In a router's welded frame, each long side tube of the table passes 30 mm above a cross tube at the rear, and something has to carry it there. The side tube is 50 mm wide with 6 mm outside corners; the cross tube below runs at right angles to it, is 30 mm wide and has 7.5 mm corners. Each support takes up to 1.5 kN downward and about 0.7 kN along the side tube when the drive pushes its hardest. Two per machine make 600 a year, welded in and painted with the frame.

The gap fixes the height at 30 mm; the other two sizes follow from the welds. Across the side tube I use 35 mm, which stays on the 38 mm flat between its rounded corners. Along it I use 20 mm, so 5 mm of the cross tube is left in front and behind for a fillet.

A solid block of S235 flat bar, sawn to length, does the job. The downward load presses on the cross tube's flat, 35 x 15 mm, with about 3 MPa. The push along the bed bends the block with 0.7 kN x 30 mm = 21 N m, or 9 MPa at its foot. A folded or hollow piece would save about 100 g and add work. It needs no holes, and the weld holds it on all sides.

The part in OpenSCAD (millimetres):

```openscad
// Packer.

$fn = 96;

table_z = 750;
plank_t = 20;
deck_z = table_z - plank_t;
side_tube = [50, 100, 4];
riser = [30, 50, 5];
base_top = 550;
side_low = deck_z - side_tube[1];
packer = [35, 20, side_low - base_top - riser[1]];

cube(packer, center = true);
```
